A small stepper motor hangs behind a vertical slide and drives its screw through a belt. This part joins the motor to the slide's flat back.

Requirements, from the motor's axis:
1. The back is 24 mm in front of the axis. Two M4 screws come through it, 46 mm apart, at one height.
2. Motor: NEMA 17, with M3 threads on a 31 mm square and a 22 mm pilot; it hangs with its shaft up.
3. The motor can shift 1 mm either way, toward the slide and away, to tighten the belt.
4. A hood's inner wall stands 23.5 mm behind the axis.
5. Motor and brake weigh about 0.45 kg; the belt pulls toward the slide with about 70 N.
6. 200 a year.

The belt presses this part against the slide's back and the motor is light, so strength hardly matters. What counts is room for threads in the edge. A plate 8 mm thick leaves 2 mm of metal on each side of an M4 thread. I mill it from 6061, with the edge threads cut in a jig.

It is 60 mm wide. The M4 threads sit 23 mm from the middle, outside the motor's screws at 15.5 mm, so the two never meet inside the plate. At the rear it ends 22.15 mm behind the axis, 1.35 mm short of the hood.

Belt tension comes from slots: the pilot opening and the four M3 holes are each 2 mm longer in that direction, 1 mm either way. The pilot, 22.2 mm wide, still guides the motor sideways while it is pulled back.

The model, in CadQuery:

```python
"""Z motor plate."""

import cadquery as cq

PITCH = {3: 0.5, 4: 0.7, 5: 0.8, 6: 1, 8: 1.25}  # ISO metric coarse
CLEAR = {3: 3.4, 4: 4.5, 5: 5.5, 6: 6.6, 8: 9}
NEMA17, NEMA17_PITCH, NEMA17_PILOT = 42.3, 31, 22
Z_MOTOR_Z = -24
Z_PLATE_T = 8
Z_PLATE_SCREW_X = 23


def tapped(body, plane, points, thread, depth):
    holes = cq.Workplane(plane).pushPoints(points).circle(thread / 2).extrude(-depth)
    drill = round(thread - PITCH[thread], 1)
    pilots = cq.Workplane(plane).pushPoints(points).circle(drill / 2).extrude(-(depth + 2.5 * PITCH[thread]))
    return body.cut(holes).cut(pilots)


plate = cq.Workplane("XY", origin=(0, Z_MOTOR_Z, 0)).box(
    60, NEMA17 / 2 + 1 - Z_MOTOR_Z, Z_PLATE_T, centered=(True, False, False)
)

# NEMA 17 face, in slots that tension the belt
slots = (
    cq.Workplane("XY")
    .slot2D(2 + NEMA17_PILOT + 0.2, NEMA17_PILOT + 0.2, 90)
    .rarray(NEMA17_PITCH, NEMA17_PITCH, 2, 2)
    .slot2D(2 + CLEAR[3], CLEAR[3], 90)
    .extrude(Z_PLATE_T)
)
plate = plate.cut(slots)

front = cq.Plane.named("XZ", origin=(0, Z_MOTOR_Z, Z_PLATE_T / 2))
plate = tapped(plate, front, [(-Z_PLATE_SCREW_X, 0), (Z_PLATE_SCREW_X, 0)], 4, 10)

result = plate
```
